Please design the load-carrying piece of a 1U vented cantilever rack shelf. It fixes to two posts only and carries loose network equipment, up to 400 x 250 mm, on top.

Datum: the centre of the four mounting holes, on the posts' front faces. The M6 holes are at ±232.55 mm across and ±15.875 mm in height. The posts' inner edges are at ±225 mm, and the piece slides in between them from the front. The unit's limits are ±22.225 mm in height; the panel standard is 482.6 mm wide. Screws bear on 16 mm washers.

Load: 200 N, evenly spread, centred about 150 mm behind the posts. Reach behind them: 350 mm at most. Mass: under 2.2 kg.

Air must reach the equipment's underside through at least 7% of the surface, and 4.8 mm cable ties must pass. Fitters grip the front edge bare-handed. Dry rooms, black. We need 4,000 a year, cheaply, without large press tools or joining work.

Two posts take a moment from the load of 200 N x 0.15 m = 30 N m, or 15 N m a side, through ears bent across their thickness. That calls for strong sheet that still folds tightly: S355MC, 1.5 mm thick, with 1.2 mm inside radii. It is turret punched, folded on a press brake and powder coated, so nothing needs joining.

The body is 446 mm wide, 2 mm clear of each post, which keeps the ears' overhang short. Slots of 10.5 x 7 mm take up scatter in the posts' spacing. Beside each ear a rounded relief separates the folds without a sharp notch in the load path.

The side flanges are 43.5 mm high behind the ears, where the moment is greatest, and taper to 10.5 mm at the rear. A hem stiffens the front edge and gives the hand a round nose; its cut edge, 10 mm back underneath, must be brushed smooth. A folded lip stiffens the rear, with two holes for the coating hooks.

The 104 slots, each 4 x 30 mm, open 9% of the deck and leave solid borders for stiffness. The mass is about 1.8 kg.

The part in CadQuery (millimetres):

```python
"""Shelf, drawn deck up, with its front toward +Y.

The origin is at the ears' front face and the flanges' lower edge:
1.5 mm in front of the brief's datum and 21.75 mm below it.
"""

import math
import cadquery as cq

PANEL_WIDTH = 482.6
HEIGHT = 43.5  # bare; the coat brings it to the 1U panel's height
HOLE_SPAN = 465.1
HOLE_PITCH = 31.75
EAR_SLOT_LENGTH = 10.5
EAR_SLOT_WIDTH = 7
EAR_CORNER = 2.5
EAR_DROP = 0.8  # its top edge, below the deck
THICKNESS = 1.5
BEND_RADIUS = 1.2  # inside radius
OUTER_RADIUS = BEND_RADIUS + THICKNESS
WIDTH = 446  # passes the 450 opening, and keeps the ears' overhang short
DEPTH = 300
TAPER_LENGTH = 120
LIP_HEIGHT = 10.5
LIP_HOLE = 3.2  # leaves a web of one thickness to the lip's edge
LIP_HOLE_SPAN = 420
LIP_HOLE_DROP = OUTER_RADIUS + 2 * THICKNESS + LIP_HOLE / 2  # below the deck, clear of the fold
HEM_WIDTH = 10  # stiffens and rounds the front edge; hung deck down, equipment slides in over it
HEM_LENGTH = 432  # leaves room for the hemming tool between the ears
SEAM_GAP = 0.5  # between the rear lip and each side flange
CORNER_RELIEF = OUTER_RADIUS + 0.25  # from the rear corner, along each fold
REAR_LIP_LENGTH = WIDTH - 2 * (THICKNESS + SEAM_GAP)
DECK_EDGE = WIDTH / 2 - OUTER_RADIUS  # where the side fold leaves the deck
EAR_ROOT = WIDTH / 2 - THICKNESS  # inner face of the side flange
EAR_LENGTH = PANEL_WIDTH / 2 - EAR_ROOT
RELIEF_RADIUS = 3.5  # in the flange
RELIEF_CORNER = 2  # in the deck
RELIEF_CENTRE = 6.5  # behind the front face
RELIEF_RISE = RELIEF_RADIUS * math.sin(math.radians(45))  # of its centre, above the flange's flat
FOLD_START = RELIEF_CENTRE + RELIEF_RISE  # the side fold starts here on the flange
RUN_OUT = 2.8  # and so much further back on the deck, at 45 degrees in the flat
VENT_LENGTH = 30
VENT_WIDTH = 4
VENT_PITCH = 10
VENT_COLUMNS = 26
ROW_PITCH = 50
VENT_ROWS = 4
VENT_CENTRE = 155  # behind the front face


def fold(plane, leg_x, leg_y):
    """Section of a right-angle fold, its outside corner at the plane's origin."""
    return (
        cq.Workplane(plane)
        .moveTo(leg_x, 0)
        .lineTo(OUTER_RADIUS, 0)
        .tangentArcPoint((0, OUTER_RADIUS), relative=False)
        .lineTo(0, leg_y)
        .lineTo(THICKNESS, leg_y)
        .lineTo(THICKNESS, OUTER_RADIUS)
        .tangentArcPoint((OUTER_RADIUS, THICKNESS), relative=False)
        .lineTo(leg_x, THICKNESS)
        .close()
    )


side = cq.Plane.named("YZ", origin=(WIDTH / 2, 0, 0))

# Right ear, with two slots for the rack's screws
root = cq.Plane(origin=(EAR_ROOT, 0, 0), xDir=(0, -1, 0), normal=(0, 0, 1))
shelf = (
    fold(root, FOLD_START, EAR_LENGTH)
    .extrude(HEIGHT - EAR_DROP)
    .edges("|Y")
    .edges(">X")
    .fillet(EAR_CORNER)
)
ear_slots = (
    cq.Workplane("XZ")
    .center(HOLE_SPAN / 2, HEIGHT / 2)
    .rarray(1, HOLE_PITCH, 1, 2)
    .slot2D(EAR_SLOT_LENGTH, EAR_SLOT_WIDTH)
    .extrude(THICKNESS)
)
shelf = shelf.cut(ear_slots)

# Round relief behind the ear's fold
flange_relief = (
    cq.Workplane(side)
    .moveTo(-RELIEF_CENTRE, HEIGHT - OUTER_RADIUS + RELIEF_RISE)
    .circle(RELIEF_RADIUS)
    .extrude(-THICKNESS)
)
shelf = shelf.cut(flange_relief)

# Right half of the deck, with its side flange
across = cq.Plane(origin=(WIDTH / 2, -FOLD_START, HEIGHT), xDir=(-1, 0, 0), normal=(0, -1, 0))
shelf = shelf.union(fold(across, WIDTH / 2, HEIGHT).extrude(DEPTH - FOLD_START))
taper = (
    cq.Workplane(side)
    .polyline([(-DEPTH, 0), (TAPER_LENGTH - DEPTH, 0), (-DEPTH, HEIGHT - LIP_HEIGHT)])
    .close()
    .extrude(-THICKNESS)
)
shelf = shelf.cut(taper)

# The relief runs out on a slant across the side fold and into the deck
fold_axis = cq.Plane(
    origin=(DECK_EDGE, -FOLD_START, HEIGHT - OUTER_RADIUS), xDir=(1, 0, 0), normal=(0, -1, 0)
)
quadrant = (
    cq.Workplane(fold_axis)
    .rect(2 * THICKNESS, 2 * THICKNESS, centered=False)
    .twistExtrude(RUN_OUT, 90)
)
shelf = shelf.cut(quadrant)
gap = DECK_EDGE - HEM_LENGTH / 2
relief = (
    cq.Workplane("XY", origin=(DECK_EDGE, -FOLD_START - RUN_OUT, HEIGHT))
    .polyline([(0, 0), (0, RUN_OUT), (-gap, RUN_OUT), (-gap, -gap)])
    .close()
    .extrude(-THICKNESS)
    .edges("|Z")
    .edges("<Y")
    .fillet(RELIEF_CORNER)
)
shelf = shelf.cut(relief)

# Rear lip, between the flange tips
shelf = shelf.cut(
    cq.Workplane("XY", origin=(0, -DEPTH, HEIGHT - OUTER_RADIUS))
    .box(EAR_ROOT, OUTER_RADIUS, OUTER_RADIUS, centered=False)
)
rear = cq.Plane(origin=(0, -DEPTH, HEIGHT), xDir=(0, 0, -1), normal=(1, 0, 0))
shelf = shelf.union(fold(rear, LIP_HEIGHT, CORNER_RELIEF).extrude(REAR_LIP_LENGTH / 2))
shelf = shelf.cut(
    cq.Workplane("XY", origin=(WIDTH / 2, -DEPTH, HEIGHT))
    .box(2 * CORNER_RELIEF, 2 * CORNER_RELIEF, 2 * CORNER_RELIEF)
)
lip_hole = (
    cq.Workplane("XZ", origin=(0, -DEPTH, 0))
    .moveTo(LIP_HOLE_SPAN / 2, HEIGHT - LIP_HOLE_DROP)
    .circle(LIP_HOLE / 2)
    .extrude(-THICKNESS)
)
shelf = shelf.cut(lip_hole)

# Open hem under the front edge
hem = (
    cq.Workplane("YZ", origin=(0, -HEM_WIDTH, HEIGHT - OUTER_RADIUS))
    .moveTo(0, OUTER_RADIUS)
    .lineTo(HEM_WIDTH - OUTER_RADIUS, OUTER_RADIUS)
    .threePointArc((HEM_WIDTH, 0), (HEM_WIDTH - OUTER_RADIUS, -OUTER_RADIUS))
    .lineTo(0, -OUTER_RADIUS)
    .lineTo(0, -BEND_RADIUS)
    .lineTo(HEM_WIDTH - OUTER_RADIUS, -BEND_RADIUS)
    .threePointArc((HEM_WIDTH - THICKNESS, 0), (HEM_WIDTH - OUTER_RADIUS, BEND_RADIUS))
    .lineTo(0, BEND_RADIUS)
    .close()
    .extrude(HEM_LENGTH / 2)
)
shelf = shelf.union(hem)

shelf = shelf.mirror("YZ", union=True)

# Vents
vents = (
    cq.Workplane("XY", origin=(0, -VENT_CENTRE, HEIGHT))
    .rarray(VENT_PITCH, ROW_PITCH, VENT_COLUMNS, VENT_ROWS)
    .slot2D(VENT_LENGTH, VENT_WIDTH, 90)
    .extrude(-THICKNESS)
)
shelf = shelf.cut(vents)

result = shelf
```
